A level tube braces two opposite landing legs of a drone, and each of its ends needs a fitting that pins it to a foot.

Count from the pin, an M4 screw, along the tie. The tube is 25 mm outside with a 1 mm wall, and starts 21 mm from the pin. The foot has a slot 6.2 mm wide, open toward the tie, whose cheeks the screw draws together; its face is 7 mm from the pin on the tie's side, and the leg's surface 8.5 mm away on the other. The foot leans 21° against the tie, about the pin's axis.

Touchdown pulls with 0.9 kN. A trailing sling can push the tie sideways, along the pin's axis, which bends this end with up to 17 N m if the slot grips it fully. Mud and water must stay out of the tube. 120 a year.

The fitting is round at one end and flat at the other, so I turn it from 6061 bar and mill the tongue with the plug held in a collet.

Sideways bending decides the tongue. The slot allows 6.1 mm of thickness; with 12 mm of height that gives 74 mm³, and 17 N m makes about 230 MPa. The alloy yields at 240, so the margin is thin. The 0.1 mm of play only lets the tongue in: the tightened screw closes the slot on it, so the end is gripped from the start and the full 17 N m counts. In tension 0.9 kN makes only 19 MPa beside the 4.2 mm pin hole.

The tongue ends 5 mm past the pin. At 21° its corner reaches 6.8 mm toward the leg, 1.7 mm short of it.

A 3 mm collar, 25 mm across, meets the tube's end. Behind it a plug of 22.6 mm, 25 mm long, is bonded in with 0.2 mm of adhesive a side: 0.5 MPa at full pull. It is bored to 18 mm to save mass, but blind, so the tube stays shut.

The part in OpenSCAD (millimetres):

```openscad
// Tie end.

$fn = 96;
eps = 0.01;

TUBE_D = 25;
TUBE_WALL = 1;
FIN_SLOT = 6.2;
TONGUE_L = 18;
TONGUE_END = 5;
TONGUE_H = 12;
TIE_PLUG_L = 25;
TIE_SHOULDER = 3;
TONGUE_T = FIN_SLOT - 0.1;
TIE_PIN_HOLE = 4.2;
TIE_PLUG_D = TUBE_D - 2 * TUBE_WALL - 0.4;
TIE_PLUG_CHAMFER = 0.8;
TIE_END_BORE = 18;

top = TONGUE_L + TIE_SHOULDER + TIE_PLUG_L;

// Shoulder and plug, as a half section to revolve
module turned() {
    rotate_extrude()
        polygon([
            [0, TONGUE_L],
            [TUBE_D / 2, TONGUE_L],
            [TUBE_D / 2, TONGUE_L + TIE_SHOULDER],
            [TIE_PLUG_D / 2, TONGUE_L + TIE_SHOULDER],
            [TIE_PLUG_D / 2, top - TIE_PLUG_CHAMFER],
            [TIE_PLUG_D / 2 - TIE_PLUG_CHAMFER, top],
            [0, top]
        ]);
}

// Flat tongue, running up into the shoulder
module tongue() {
    translate([-TONGUE_T / 2, -TONGUE_H / 2, -TONGUE_END])
        cube([TONGUE_T, TONGUE_H, TONGUE_END + TONGUE_L + TIE_SHOULDER / 2]);
}

difference() {
    union() {
        turned();
        tongue();
    }

    // Bore of the plug
    translate([0, 0, top - (TIE_PLUG_L - 4)])
        cylinder(d = TIE_END_BORE, h = TIE_PLUG_L - 4 + eps);

    // Pin hole through the tongue
    rotate([0, 90, 0])
        cylinder(d = TIE_PIN_HOLE, h = TONGUE_T + 2, center = true);
}
```
